A drone's satellite and compass puck must stand well above the motor leads. This part carries it behind the lid and hides its cable.

Datum: body centre at the seam, z up, y to the tail.

- Body: a dome, 47 mm high at the centre, 31.5 at radius 112 and zero at radius 148. Six stubs for the arms flare out of it, one every 60 degrees from the x axis, about 32 mm high and 68 mm wide at radius 142. Two of them run under this part's sides.
- Fixing: two flat-topped towers at (±27, 104), z = 44.3, with 3.5 mm tapping screws from below.
- Puck: flat foot, 39 mm across, at (0, 124), z = 108. Two 2.2 mm screws at x = ±11 are driven from inside. Its lead's plugs need 20 x 14 mm.
- Cable duct in the dome: 26 x 14 mm at (0, 110).
- An M12 push button, 16 mm deep from its panel's outer face, must face the tail.
- Warm air from the duct must escape.
- Rain, sun, knocks in handling.
- 300 a year.

It is a hollow, visible cover, so I mould it in white ASA with 2 mm walls. The mould parts along the dome line, and the sprue sits on the top deck, where the puck hides it.

At the seam's height the outline is 104 x 102 mm, and it narrows to 75 x 83 at a shoulder 76 mm up. That gives a stable base and nearly 11 degrees of slope on the flanks, so the core leaves easily. A flared neck then rises to the 39 mm deck.

Two bosses inside come down to the towers at z = 44.3. The underside follows the dome and the two stubs with a 0.15 mm gap.

That gap alone is no seal. Water that runs down the dome would creep under the front edge, at y = 73, and the duct is a plain hole that begins 30 mm downhill. So I bed the front edge and its two corners, back to y = 95, in a 3 mm bead of neutral-cure silicone, laid along the inside of the edge before the part is screwed to the towers. What squeezes out in front is wiped off, so that the lid stays free. Behind the corners the dome sheds water outward, away from the duct, and the tail stays open. To take the part off, the bead is cut, and a new one is laid when it goes back.

The foot reaches y = 166, 18 mm beyond the body's rim. This leaves an open slot under the skirt where air gets out, sheltered from rain. It also gives the button its depth. The 12.2 mm button hole crosses the mould's pull, so it is drilled in a jig.

CAD program (FreeCAD, mm):

```python
"""Pedestal. Its rear skirt stands past the rim and lets the cooling air out."""

import FreeCAD as App
import Part
from FreeCAD import Vector
from math import atan2, cos, hypot, radians, sin, tan

ARMS = 6
PIN_DRAFT = 0.6
WALL, BODY_R, SEAT_Z = 2, 148, 44.3
DOME = [(0, 47), (40, 46.2), (66, 44), (90, 39.5), (112, 31.5), (131, 20), (143, 9), (BODY_R, 0), (148.6, -3)]
ARCH = [(1.005, -0.04), (0.945, 0.22), (0.78, 0.48), (0.46, 0.77), (0.15, 0.955)]  # shares of half width and height
STUB = [(134, 1, 43, 31), (142, 1, 34, 31.3), (152, 0.9, 27.8, 31.6), (165, 0.65, 24.7, 31.9),
        (182, 0.3, 23.5, 32.2), (200, 0, 23, 32.5)]  # radius, lean, half width, height
BOSS_D = 7
PILOT_D = 2.8
LID_GAP = 0.15
FOOT_W, FOOT_Y, FOOT_L, FOOT_CORNER = 104, 115, 102, 26
SHOULDER_W, SHOULDER_Y, SHOULDER_L, SHOULDER_CORNER, SHOULDER_Z, SHOULDER_EDGE = 75, 121, 83, 18, 76, 5
PUCK_Y = 124
PUCK_Z = 120
NECK_R, NECK_Z = 19.6, PUCK_Z - 12
NECK = [(31, SHOULDER_Z - 1), (25, 81), (21.6, 89), (20.1, 98), (NECK_R, NECK_Z)]
TOWERS = [(-27, 104), (27, 104)]
LEAD_HOLE = (20, 14)
BUTTON_Z = 56
BUTTON_D = 12
PUCK_SCREWS = [(-11, 0), (11, 0)]
SMALL_HOLE = 2.6
UP = Vector(0, 0, 1)


def peg(d, start, end, draft=PIN_DRAFT):
    """A moulded boss or core pin, d across at height start; a positive draft narrows it toward end."""
    height = end - start
    return Part.makeCone(d / 2, d / 2 - height * tan(radians(draft)), height, Vector(0, 0, start))


def inset(points, wall):
    """The points of a curve, moved by wall to the right of its direction; the first keeps its distance from the axis."""
    moved = []
    for k, (x, y) in enumerate(points):
        a, b = Vector(*points[max(k - 1, 0)], 0), Vector(*points[min(k + 1, len(points) - 1)], 0)
        way = (b - a).normalize() if k else Vector(1, 0, 0)
        moved.append((x + wall * way.y, y - wall * way.x))
    return moved


def arch(x, half, high, lean=0):
    """The section of a stub at x: a pointed arch above the seam."""
    flank = [Vector(x - lean * high * v, half * u, high * v) for u, v in ARCH]
    other = [Vector(p.x, -p.y, p.z) for p in flank[::-1]]
    curve = Part.BSplineCurve()
    curve.interpolate(Points=[*flank, Vector(x - lean * high, 0, high), *other],
                      InitialTangent=Vector(-lean, -0.1, 1), FinalTangent=Vector(lean, -0.1, -1))
    return Part.Wire([curve.toShape(), Part.makeLine(other[-1], flank[0])])


def lens(wall=0):
    """The round body above the seam, less a wall."""
    points = [Vector(r, 0, z) for r, z in inset(DOME, wall)]
    curve = Part.BSplineCurve()
    curve.interpolate(Points=points, InitialTangent=Vector(1, 0, 0), FinalTangent=Vector(0.15, 0, -1))
    sides = Part.makePolygon([points[-1], Vector(0, 0, points[-1].z), points[0]])
    profile = Part.Face(Part.Wire([curve.toShape(), *sides.Edges]))
    return profile.rotated(Vector(0, 0, 0), UP, 180 / ARMS).revolve(Vector(0, 0, 0), UP, 360)


def star(wall=0):
    """The body with its six flared stubs, less a wall."""
    sections = []
    for k, (x, lean, half, high) in enumerate(STUB):
        a, b = STUB[max(k - 1, 0)], STUB[min(k + 1, len(STUB) - 1)]
        flare = hypot(1, (a[2] - b[2]) / (b[0] - a[0]))
        sections.append(arch(x + wall * (b[0] == x), half - wall * flare, high - 1.3 * wall, lean))
    stub = Part.makeLoft(sections, True, False, False, 8)
    return lens(wall).fuse([stub.rotated(Vector(0, 0, 0), UP, k * 360 / ARMS) for k in range(ARMS)])


def pedestal_plan(z, wall=0):
    """The pedestal's outline at height z, less a wall."""
    foot, shoulder = (FOOT_W, FOOT_L, FOOT_CORNER, FOOT_Y), (SHOULDER_W, SHOULDER_L, SHOULDER_CORNER, SHOULDER_Y)
    width, length, corner, y = (a + (b - a) * z / SHOULDER_Z for a, b in zip(foot, shoulder))
    dx, dy = width / 2 - corner, length / 2 - corner
    centres = [(dx, y + dy), (-dx, y + dy), (-dx, y - dy), (dx, y - dy)]
    arcs = [Part.makeCircle(corner - wall, Vector(cx, cy, z), UP, 90 * k, 90 * k + 90)
            for k, (cx, cy) in enumerate(centres)]
    edges = []
    for k, arc in enumerate(arcs):
        following = arcs[(k + 1) % 4]
        edges += [arc, Part.makeLine(arc.valueAt(arc.LastParameter), following.valueAt(following.FirstParameter))]
    return Part.Wire(edges)


def pedestal_body(wall=0):
    top, deck = SHOULDER_Z - wall, NECK_Z - wall
    flare = [Vector(r - wall * (1.3 if k < 2 else 1), PUCK_Y, z - wall * (k in (0, len(NECK) - 1)))
             for k, (r, z) in enumerate(NECK)]
    body = Part.makeLoft([pedestal_plan(z, wall) for z in (-wall, top)], True, True)
    body = body.makeFillet(SHOULDER_EDGE - wall, [e for e in body.Edges if e.CenterOfMass.z > top - 0.01])
    curve = Part.BSplineCurve()
    curve.interpolate(Points=flare)
    sides = Part.makePolygon([flare[-1], Vector(0, PUCK_Y, deck), Vector(0, PUCK_Y, flare[0].z), flare[0]])
    profile = Part.Face(Part.Wire([curve.toShape(), *sides.Edges]))
    return body.fuse(profile.revolve(Vector(0, PUCK_Y, 0), UP, 360))


BACK_LEAN = atan2(FOOT_Y + FOOT_L / 2 - SHOULDER_Y - SHOULDER_L / 2, SHOULDER_Z)
BUTTON_PLACE = Vector(0, FOOT_Y + FOOT_L / 2 - BUTTON_Z * tan(BACK_LEAN), BUTTON_Z)
BUTTON_HOLE = BUTTON_D + 0.2
drilled = True

pedestal = pedestal_body().cut(pedestal_body(WALL))
pedestal = pedestal.cut(star(-LID_GAP))  # silicone fills this gap at the front edge and its corners; the tail stays open

towers = [Vector(x, y, 0) for x, y in TOWERS]
pedestal = pedestal.fuse([peg(BOSS_D, SEAT_Z, SHOULDER_Z - WALL / 2, -PIN_DRAFT).translated(p) for p in towers])
holes = [peg(PILOT_D, SEAT_Z, SHOULDER_Z - 5).translated(p) for p in towers]

holes += [Part.makeCylinder(SMALL_HOLE / 2, 10, Vector(x, PUCK_Y + y, NECK_Z - 5)) for x, y in PUCK_SCREWS]

slot_r = LEAD_HOLE[1] / 2
reach = LEAD_HOLE[0] / 2 - slot_r
slot = Part.Wire([
    Part.makeCircle(slot_r, Vector(0, PUCK_Y + reach, NECK_Z), UP, 0, 180),
    Part.makeLine(Vector(-slot_r, PUCK_Y + reach, NECK_Z), Vector(-slot_r, PUCK_Y - reach, NECK_Z)),
    Part.makeCircle(slot_r, Vector(0, PUCK_Y - reach, NECK_Z), UP, 180, 360),
    Part.makeLine(Vector(slot_r, PUCK_Y - reach, NECK_Z), Vector(slot_r, PUCK_Y + reach, NECK_Z)),
])
holes.append(Part.Face(slot).extrude(Vector(0, 0, -2 * WALL)))

if drilled:
    inward = Vector(0, -cos(BACK_LEAN), -sin(BACK_LEAN))
    holes.append(Part.makeCylinder(BUTTON_HOLE / 2, 2 * WALL, BUTTON_PLACE, inward))

result = pedestal.cut(holes)
Part.show(result)
```
